This piece houses the cell in a toy drone's belly and carries the circuit board above it. Datum: craft centre, nose -y, ground z 0, mm.

- Cell: 25 x 45 x 8, lying on z 11.95, front end at y -17.2. It gets warm, and its middle may swell by 1.3; its edges don't. Its plug lies ahead of it.
- Sponge behind the cell: 22 x 8, squeezed to 3.3 thick.
- Belly opening: 25.8 wide, y -38 to 30.8, inner face z 11.9. The hatch shuts flush with that face. Its hinge pins lie in open troughs at y 29.5, x ±12.7 to ±14.7, topping at z 11.8; keep them in.
- Hatch latch: 7 wide, y -39 to -32, rising to z 23.8.
- Seats in the shell: (±17.2, 4), z 15, with 3.5 nests 1 deep.
- Board: underside z 26, holes at (±12.2, -23.2) and (±12.2, 9.2). The camera's plug socket hangs from it to z 21.8 at x 6.2, y -23. Its pigtail, two battery leads 1.2 thick, comes down at x -7.9 and -5.3, y -22.4, to meet the cell's plug.

Screws are 1.4 x 5. 100,000 a year.

One nylon moulding does three jobs: bay, board stand and hinge keeper. Nylon is tough enough for 0.65 walls and thread-forming screws.

The bay is 26.4 wide with its roof at z 21.3, which leaves 1.35 over the cell. Short ribs come down to 0.25 above the cell's edges, which don't swell, so the middle stays free. Two more ribs and an apron stop its front end and part it from the plugs' space.

Three windows in the roof and two arches in each side wall let the warmth out. Further openings pass the latch, and the hanging socket with the pigtail.

The rim stands at z 11.9, 0.1 above the hinge pins, and so closes their troughs without any extra piece. A front pair of ribs, level with the rim, stops the hatch.

Two side bosses, joined to the box by a rib, take the screws from below. Four posts 2.8 across carry the board at z 26.

The part in build123d (millimetres):

```python
"""Battery box. Its rim closes the troughs in which the door's pins lie."""

import math
from build123d import *

WALL = 0.9
DRAFT = 0.7
BELLY_Z = 11
SCREW_D = 1.4
PILOT = 0.8  # of the screw's diameter
BOSS_D = 3.3
SPIGOT = 1
FLOOR = BELLY_Z + WALL
HINGE_Y = 29.5
PIN_D = 2.2
LATCH_W = 7
LATCH_T = 1.6
BARB = 1
OPENING_Y = (-38, HINGE_Y + PIN_D / 2 + 0.2)
LATCH_Y = OPENING_Y[0] + 2 * LATCH_T + 2.6
BAY_W, BAY_Y, BAY_TOP = 26.4, (OPENING_Y[0] - BARB - 0.4, OPENING_Y[1] + 0.3), 21.3
BOX_BOSSES, BOX_SEAT, BOX_WALL, BOX_ARCHES = [(17.2, 4), (-17.2, 4)], 15, 0.65, (-7.5, 18)
PAD = (22, 8, 5)
PAD_SQUEEZE = 1.7
CELL = (25, 45, 8)  # an 802543 pouch with its protection board
CELL_Y = BAY_Y[1] - PAD[2] + PAD_SQUEEZE - CELL[1] / 2
CELL_FRONT, CELL_Z = CELL_Y - CELL[1] / 2, FLOOR + 0.05
ROOF_WINDOWS_Y, ROOF_PITCH = CELL_Y + 1, 15
BOARD_Z = 26
BOARD_HOLES = [(x, y) for x in (-12.2, 12.2) for y in (-23.2, 9.2)]
CAMERA_PINS = (6.2, -23.2)
CAMERA_OFFSET = 0.45


def peg(d, tip, root, draft=DRAFT):
    """A boss, pin or core pin along z: d across at its tip, wider toward its root."""
    wide = d + 2 * abs(root - tip) * math.tan(math.radians(draft))
    base = Plane(origin=(0, 0, tip), z_dir=(0, 0, root - tip), x_dir=(1, 0, 0))
    return Solid.make_cone(d / 2, wide / 2, abs(root - tip), base) if draft else Solid.make_cylinder(d / 2, abs(root - tip), base)


def rib(length, width, tip, root, draft=DRAFT):
    """A rib, length along x: its size at the tip, wider toward its root."""
    more = 2 * abs(root - tip) * math.tan(math.radians(draft))
    return Solid.make_loft([Wire.make_rect(length + m, width + m, Plane.XY.offset(z)) for m, z in ((0, tip), (more, root))], ruled=True)


def bay_room():
    """The inside of the battery box: ribs stop the door, the cell's end and its edges, which don't swell; an apron parts it from the plugs' pocket."""
    stop = CELL_FRONT - 0.55
    with BuildPart() as room:
        with BuildSketch(Plane.XY.offset(FLOOR)):
            with Locations((0, sum(BAY_Y) / 2)):
                RectangleRounded(BAY_W, BAY_Y[1] - BAY_Y[0], 0.8)
        extrude(amount=BAY_TOP - FLOOR, taper=DRAFT)
        for length, y in ((5.6, stop), (3.4, OPENING_Y[0] + 2)):
            with Locations(*[(side * BAY_W / 2, y) for side in (1, -1)]):
                add(rib(length, 0.8, FLOOR, BAY_TOP), mode=Mode.SUBTRACT)
        with Locations((0, stop)):
            add(rib(BAY_W, 0.65, FLOOR + 5.2, BAY_TOP), mode=Mode.SUBTRACT)
        with Locations((0, ROOF_WINDOWS_Y)), GridLocations(BAY_W, ROOF_PITCH, 2, 2):
            add(rib(7, 0.8, CELL_Z + CELL[2] + 0.25, BAY_TOP), mode=Mode.SUBTRACT)
    return room.part


def box_arches():
    """Openings in the side walls, through which the cell's warmth leaves."""
    with BuildPart() as arches:
        with Locations(*[(0, y) for y in BOX_ARCHES]):
            add(rib(BAY_W + 4, 15, BAY_TOP - 2.5, FLOOR - 0.1))
    return arches.part


top = BAY_TOP + BOX_WALL
with BuildPart() as box:
    with BuildSketch(Plane.XY.offset(FLOOR)):
        with Locations((0, sum(BAY_Y) / 2)):
            RectangleRounded(BAY_W + 2 * BOX_WALL, BAY_Y[1] - BAY_Y[0] + 2 * BOX_WALL, 0.8 + BOX_WALL)
    extrude(amount=top - FLOOR, taper=DRAFT)
    with Locations(*BOX_BOSSES):
        add(peg(BOSS_D - 0.15, BOX_SEAT + 5, BOX_SEAT - SPIGOT))
    with Locations((0, BOX_BOSSES[0][1])):
        add(rib(2 * BOX_BOSSES[0][0], 1.2, BOX_SEAT + 5, BOX_SEAT + 0.3))
    with Locations(*BOARD_HOLES):
        add(peg(2 * SCREW_D, BOARD_Z, BAY_TOP + 0.2))
        add(peg(PILOT * SCREW_D - 0.06, BAY_TOP - 0.1, BOARD_Z), mode=Mode.SUBTRACT)
    with Locations(*BOX_BOSSES):
        add(peg(PILOT * SCREW_D - 0.1, BOX_SEAT + 5, BOX_SEAT - SPIGOT), mode=Mode.SUBTRACT)
    add(bay_room(), mode=Mode.SUBTRACT)
    add(box_arches(), mode=Mode.SUBTRACT)
    with BuildSketch(Plane.XY.offset(BAY_TOP - 0.1)):
        with Locations((0, LATCH_Y - 2.5)):  # for the latch
            RectangleRounded(LATCH_W + 2, 7, 0.8)
        with Locations((0, CAMERA_PINS[1] + CAMERA_OFFSET)):  # for the pigtail and the camera's socket
            RectangleRounded(20.8, 7, 0.8)
        with Locations((0, ROOF_WINDOWS_Y)), GridLocations(0, ROOF_PITCH, 1, 3):  # to cool the cell
            RectangleRounded(20.8, 12.5, 2)
    extrude(amount=BOX_WALL + 0.1, mode=Mode.SUBTRACT)

result = box.part
```
